Design the vessel of a reusable 1000 mL laboratory bottle; 1,000,000 a year. Heights are measured down from the rim.

- **Screw cap:** GL45 × 4 thread, 45 mm nominal, from 5 to 19 mm. Bore 30 ±0.3 mm; its mouth, rounded 1.2 mm, takes the cap's conical seal. The skirt reaches 20 mm, so nothing wider than 45 mm above 21 mm.
- **Snap-on pouring ring:** lip 38.6 ±0.2 mm across, outer edge rounded 0.6 mm. Below it, a ramp from 1.1 to 2.4 mm leads into a 37.8 mm groove, ending on a ledge at 3.5 mm.

Leave at least 100 mL above the fill. Mark every 100 mL up to 900, within 20 mL. Limits: 115 mm wide, 255 mm high, 680 g. It takes hot media, vented steam at 121 °C, ethanol and bleach, drains inverted, and stands on a 10° slope. No grinding.

Hot filling decides the material: borosilicate 3.3 expands about a third as much as soda-lime. Blowing in a split mould, with a plunger and neck ring, forms the bore, thread and lip without grinding.

The body is round, 101 mm across and 225 mm high. Its 3.9 mm wall keeps the glass near 610 g; 5 mm would add about 120 g and exceed the limit. The main shoulder, 35° from the axis, drains when inverted. A slight ridge marks the 1000 mL level, with about 120 mL above it.

The base is 5 mm thick and pushed up by 7 mm, leaving a standing ring about 77 mm across. On a 10° slope the centre of mass could be 218 mm high before the bottle tips.

Nine enamel lines stand 14.7 mm apart, 100 mL of the 93.2 mm inside diameter. They are fired on, because engraving would start cracks. A 49 mm bead rings the neck, below the cap's skirt.

The model, in build123d:

```python
"""Bottle, standing on z = 0. Heights run up from there; the rim, the brief's datum, is at z = 225."""

from math import degrees, pi, radians, tan
from build123d import *

THREAD_R = 22.5
ROOT_R = 21
THREAD_FROM, THREAD_TO = 206, 220
BODY_R, BOTTLE_H, WALL, HEEL = 50.5, 225, 3.9, 12
PUSH_UP, PUSH_UP_R, PUSH_UP_ROUND, FOOT_R, FOOT_ROUND, BASE_T = 7, 22, 40, 36, 10, 5
SHOULDER_Z, SHOULDER_ROUND, SHOULDER_SLOPE = 145, 25, tan(radians(35))
RIDGE_R, RIDGE_Z, RIDGE_H = 45, 155, 2  # the ridge lies at about the 1000 mL level
WAIST_R, WAIST_ROUND, THROAT_ROUND = 22, 10, 14
SEAM_Z, SEAM_STEP = 193, 0.3  # where the neck mould meets the body mould
BEAD_R, BEAD_Z, BEAD_BELOW, BEAD_ABOVE, BEAD_ROUND = 25.5, 198, 2, 5, 1.5
BORE_R, MOUTH_ROUND = 15, 1.2  # GL45 bore, formed by the plunger and gauged to 30 +-0.3
LIP_R, LIP_ROUND, GROOVE_R, LEDGE_Z = 19.3, 0.6, 18.9, 221.5  # seat of the pouring ring, formed by the neck mould to 38.6 +-0.2
CATCH_FROM, CATCH_TO = 1.1, 2.4  # ramp under the lip, measured from the ledge
LINES = 9
LINE_ML = 100
FIRST_LINE_Z = 23.5
LINE_L, LINE_W, ENAMEL_T = 26, 0.9, 0.1
TOP_LINE_IN = 0.1  # the top line lies where the shoulder begins
LINE_STEP = LINE_ML * 1000 / (pi * (BODY_R - WALL) ** 2)
LINE_ARC = degrees(LINE_L / BODY_R)
SCALE = [(BODY_R - (TOP_LINE_IN if k == LINES - 1 else 0), FIRST_LINE_Z + k * LINE_STEP) for k in range(LINES)]
BOTTLE_OUTSIDE = [
    (0, PUSH_UP), (PUSH_UP_R, PUSH_UP, PUSH_UP_ROUND), (FOOT_R, 0, FOOT_ROUND), (BODY_R, 0, HEEL),
    (BODY_R, SHOULDER_Z, SHOULDER_ROUND), (RIDGE_R, RIDGE_Z, 3), (RIDGE_R, RIDGE_Z + RIDGE_H, 3),  # wall and ridge
    (WAIST_R + SEAM_STEP, RIDGE_Z + RIDGE_H + (RIDGE_R - WAIST_R - SEAM_STEP) / SHOULDER_SLOPE, WAIST_ROUND),  # shoulder
    (WAIST_R + SEAM_STEP, SEAM_Z, 0.5), (WAIST_R, SEAM_Z + 2 * SEAM_STEP, 1.5),  # seam
    (WAIST_R, BEAD_Z - BEAD_BELOW, BEAD_ROUND), (BEAD_R, BEAD_Z, BEAD_ROUND), (ROOT_R, BEAD_Z + BEAD_ABOVE, BEAD_ROUND),  # bead
    (ROOT_R, THREAD_FROM - 1, 1), (THREAD_R, THREAD_FROM), (THREAD_R, THREAD_TO), (ROOT_R, LEDGE_Z, 0.5),  # GL45 thread
    (GROOVE_R, LEDGE_Z, 0.4), (GROOVE_R, LEDGE_Z + CATCH_FROM), (LIP_R, LEDGE_Z + CATCH_TO), (LIP_R, BOTTLE_H, LIP_ROUND)]  # lip
BOTTLE_INSIDE = [
    (0, PUSH_UP + BASE_T), (PUSH_UP_R + 1, PUSH_UP + BASE_T, PUSH_UP_ROUND + BASE_T),  # floor
    (FOOT_R + 1, BASE_T, FOOT_ROUND - BASE_T), (BODY_R - WALL, BASE_T, HEEL - WALL),  # heel
    (BODY_R - WALL, SHOULDER_Z, SHOULDER_ROUND), (RIDGE_R - WALL, RIDGE_Z + RIDGE_H / 2, SHOULDER_ROUND),  # wall
    (BORE_R, RIDGE_Z + RIDGE_H / 2 + (RIDGE_R - WALL - BORE_R) / SHOULDER_SLOPE, THROAT_ROUND), (BORE_R, BOTTLE_H, MOUTH_ROUND)]  # bore


def half_section(points):
    """A face through (r, z) points in the XZ plane; a third number rounds that corner."""
    with BuildSketch(Plane.XZ) as profile:
        Polygon(*[p[:2] for p in points], align=None)
        for r, z, radius in (p for p in points if len(p) == 3):
            fillet(profile.vertices().sort_by_distance((r, z))[0], radius)
    return profile.sketch


with BuildPart() as bottle:
    revolve(half_section(BOTTLE_OUTSIDE + BOTTLE_INSIDE[::-1]), Axis.Z)
    # scale lines
    with BuildSketch(Plane.XZ.rotated((0, 0, -LINE_ARC / 2))):
        with Locations(*SCALE):
            Rectangle(2 * ENAMEL_T, LINE_W)
    revolve(axis=Axis.Z, revolution_arc=LINE_ARC)

result = bottle.part
```
